A prop is needed under the port saddle of an aircraft cradle. It starts on a level 22 mm tube that runs fore and aft on the centre line; take its foot on that tube's axis as datum. Its head meets the axis of a 25 mm saddle tube 294 mm to port, 333 mm up and 10 mm forward. The saddle tube is level and closes toward the centre line by 2.5 degrees as it runs aft. The opposite prop has its foot 20 mm forward of this one, and the two must not touch. Other supports carry most of the aircraft's weight; this prop takes up to 150 N, up or down. Build rate: 4,800 cradles a year, welded, for outdoor use.

The prop stands at 48.5 degrees, so 150 N of upright load becomes about 200 N along it. Over its 445 mm length an 18 x 1.5 mm tube has an Euler load of about 28 kN, and it yields at about 18 kN, so strength doesn't set the size.

The foot does. With 20 mm between the two props' feet, an 18 mm tube leaves about 2 mm between them along the lower tube. They lean apart from there, so at their nearest they are about 7 mm apart, and neither has to be notched round the other. The 1.5 mm wall is thick enough to weld to the tubes at both ends.

Both ends are notched, the lower one to 22 mm and the upper one to 25 mm. The cuts are turned against each other, since the two tubes aren't parallel, so a jig holds the piece for both. The material is S235 tube, sawn and later painted with the cradle.

The part in CadQuery (millimetres):

```python
"""Cradle vee port. In the layout X points to port, Y aft and Z up from the ground.
The piece itself is drawn with the brief's datum as its origin and X along it, toward the saddle."""

import cadquery as cq

X, Y = cq.Vector(1, 0, 0), cq.Vector(0, 1, 0)
STAND_FRONT = 600
STAND_LEG_D = 25
STAND_CROSS_D = 22
STAND_WALL = 1.5
CRADLE_Z, CRADLE_FRONT_HALF, CRADLE_KNEE = 735, 293, (250, 1570)
SADDLE_X = 284
VEE_Y, VEE_D = 885, 18
STRUT_APEX_Z = 973
DIHEDRAL = 6
WING_ORIGIN = cq.Vector(0, 815, 1255)  # where the leading edges would meet
FRONT_SPAR = (102, 0, 30, 44)  # chord station, height, width, depth
STRUT_STATION, STRUT_DROP = 715, 58
STRUT_D = 25
STRUT_WALL = 1.5


def on_line(point, heading, way, value):
    """The point of a line whose coordinate along way has that value."""
    return point + heading * ((value - point.dot(way)) / heading.dot(way))


def on_wing(station, chord, height):
    """A point in the port panel's frame: the origin on its leading edge, X along the spars."""
    wing = cq.Location(WING_ORIGIN) * cq.Location((0, 0, 0), (0, 1, 0), -DIHEDRAL)
    return cq.Vector(*(wing * cq.Location((station, chord, height))).toTuple()[0])


# The saddle runs parallel to the front of the cradle, under the strut
SADDLE_WAY = (cq.Vector(*CRADLE_KNEE, CRADLE_Z) - cq.Vector(CRADLE_FRONT_HALF, STAND_FRONT, CRADLE_Z)).normalized()
STRUT_Y = WING_ORIGIN.y + FRONT_SPAR[0] - FRONT_SPAR[2] / 2 + STRUT_WALL  # both struts lie in one plane, between two lugs
STRUT_APEX = cq.Vector(0, STRUT_Y, STRUT_APEX_Z)
STRUT_HEAD = on_wing(STRUT_STATION, STRUT_Y - WING_ORIGIN.y, -STRUT_DROP)
STRUT_WAY = (STRUT_HEAD - STRUT_APEX).normalized()
STRUT_UNDER = STRUT_WAY.cross(SADDLE_WAY).normalized() * (-(STRUT_D + STAND_LEG_D) / 2)

# The vee goes from the spine's axis to the saddle's
start = cq.Vector(0, VEE_Y + 10, CRADLE_Z)
end = on_line(on_line(STRUT_APEX, STRUT_WAY, X, SADDLE_X) + STRUT_UNDER, SADDLE_WAY, Y, VEE_Y)
length = (end - start).Length
heading = (end - start).normalized()

# Where the tube stands: X along it, and the spine in its XY plane
seat = cq.Plane(origin=start, xDir=heading, normal=heading.cross(Y))

piece = cq.Workplane("YZ").circle(VEE_D / 2).circle(VEE_D / 2 - STAND_WALL).extrude(length)

# Notches for the spine and the saddle
for x, way, d in ((0, Y, STAND_CROSS_D), (length, SADDLE_WAY, STAND_LEG_D)):
    notch = cq.Plane(origin=(x, 0, 0), normal=seat.toLocalCoords(start + way))
    piece = piece.cut(cq.Workplane(notch).circle(d / 2).extrude(6 * VEE_D, both=True))

result = piece
```
